When an automatic truck parks over its charger, two sprung contacts rise and press on its underside with 50 N each. Design the piece that one of them touches. It passes 60 A at 48 V, many times a day for years, and parking may be some 25 mm out along the truck and 10 mm across. Above it lies an 8 mm plastic plate that holds it by two M6 screws, 44 mm apart along the truck, whose threads reach 9 mm below the plate. A cable lug, 3 mm thick, is fixed midway between them with an M8 x 12 screw, in a slot 20 mm wide that leaves the piece bare of the plate there. With two to a truck, 600 are needed a year.

Parking errors set the face: 70 × 40 mm still meets a contact that is 25 mm out lengthwise and 10 across. Copper carries 60 A through such a section with hardly any heat.

I saw it from 40 × 15 flat bar, so the only machining is one cut to length and three blind holes, drilled and tapped from above. The thickness comes from the screws. The M6 threads reach in 9 mm, and the M8 screw, less the lug, also 9. The holes are drilled 11.5 mm deep, which gives a bottoming tap two turns of the M8 thread to run out, and the drill's point goes some 2 mm deeper. In 15 mm of copper that leaves about 1.5 mm under the M8 hole, so no screw can catch the charger, and there is still a little to wear away.

Bar of 10 mm would hold the screws too, but its holes would have to go right through and open in that face, the M8 one at its very middle, where a well-parked contact lands. A flat contact 16 mm across would still have three quarters of its area on copper there, but a narrow or domed one would sit in the mouth of the thread. Blind holes leave the face whole for all of them.

The extra 5 mm would bring the face down from 30 to 25 mm above the floor. I ask the designer of the bracket that carries the plastic plate to make it 65 mm deep instead of 70, which keeps the face at 30.

The M8 thread in the middle clamps the lug straight on to the copper, so the current doesn't pass through the holding screws.

The part in FreeCAD (millimetres):

```python
"""Charging pad."""

import FreeCAD as App
import Part
from FreeCAD import Vector

SIDES = (-1, 1)
CHARGE_PAD = (70, 40, 15)
PAD_HOLE_DEEP = 11.5  # blind, so that the contact face stays whole; the screws reach in 9
INSULATOR_T = 8


def drill(shape, seats, d, depth):
    """Holes that go in at the seats."""
    return shape.cut([Part.makeCylinder(d / 2, depth, p, Vector(0, 0, -1)) for p in seats])


PAD_SEATS = [Vector(i * 44 / 2, 0, CHARGE_PAD[2] + INSULATOR_T) for i in SIDES]

length, width, thick = CHARGE_PAD
pad = Part.makeBox(length, width, thick, Vector(-length / 2, -width / 2, 0))
pad = drill(pad, PAD_SEATS, 6, PAD_HOLE_DEEP + INSULATOR_T)
pad = drill(pad, [Vector(0, 0, thick)], 8, PAD_HOLE_DEEP)

result = pad
Part.show(result)
```
